The shoulder motor of a painting robot sits too far from its gears, and a short shaft must carry its torque on: 15.3 Nm at peak, 3,000 rpm, 200 shafts a year. Taking the motor-side face of its only bearing (20 × 42 × 12 mm) as zero, a rigid coupling with a 19 mm bore and a 6 mm keyway ends at −39 mm and holds the motor's shaft up to −59 mm, while a pinion with the same bore and keyway, 33 mm long, follows the bearing at +12 mm. The pinion's teeth, 46 mm in pitch diameter, lie from 29 to 45 mm, and the shaft passes through a 36 mm hole just before the bearing.

One bearing and the motor's own shaft, through the rigid coupling, support this piece, so it has to be straight and stiff more than strong. I turn it from C45, mill the key seats and grind the bearing seat.

Both ends are 18.98 mm for the 19 mm bores. Between coupling and bearing the shaft grows to 25 mm; this collar gives each of them a shoulder and still has 5.5 mm round it in the 36 mm hole. The seat is 20.012 mm, a light press for the bearing's inner ring.

The teeth push with 15.3 Nm / 23 mm / cos 20° = 710 N, 25 mm beyond the bearing. That bends the 19 mm end by about 26 MPa before the keyway's notch, which C45 bears without hardening. The pinion gets a 25 mm key, the coupling a 14 mm one, as it grips only 19 mm of shaft.

CAD program (CadQuery, mm):

```python
"""Layshaft. z runs from the motor toward the pinion; the bearing's motor-side face, the brief's zero, lies at z = 54."""

import cadquery as cq

MOTOR_SHAFT = 19


def half_section(lead=0.4):
    """The face that is revolved for a turned piece. Square outer corners get a lead-in, except at low steps, such as the end of the bearing seat."""
    shaft, collar, seat = (MOTOR_SHAFT - 0.02) / 2, 25 / 2, 20.012 / 2
    return (
        cq.Workplane("XZ")
        .polyline([
            (0, -4),
            (shaft - lead, -4),
            (shaft, -4 + lead),
            (shaft, 15),
            (collar - lead, 15),
            (collar, 15 + lead),
            (collar, LAY_BEARING_Z - lead),
            (collar - lead, LAY_BEARING_Z),
            (seat, LAY_BEARING_Z),
            (seat, LAY_BEARING_Z + 12),
            (shaft, LAY_BEARING_Z + 12),
            (shaft, 98 - lead),
            (shaft - lead, 98),
            (0, 98),
        ])
        .close()
    )


def key_outline(d, width, length, z):
    """The floor of a DIN 6885 key seat in a shaft, on its x side."""
    outline = cq.Sketch().rect(width, length).vertices().fillet(width / 2 - 0.01)
    return cq.Workplane("YZ", origin=(d / 2 - width / 2 - 0.5, 0, z)).placeSketch(outline)


LAY_BEARING_Z = 54
LAY_KEYS = [(14, 5.5), (25, 82)]

result = half_section().revolve(360, (0, 0, 0), (0, 1, 0))
for length, z in LAY_KEYS:
    result = result.cut(key_outline(MOTOR_SHAFT, 6, length, z).extrude(6))
```
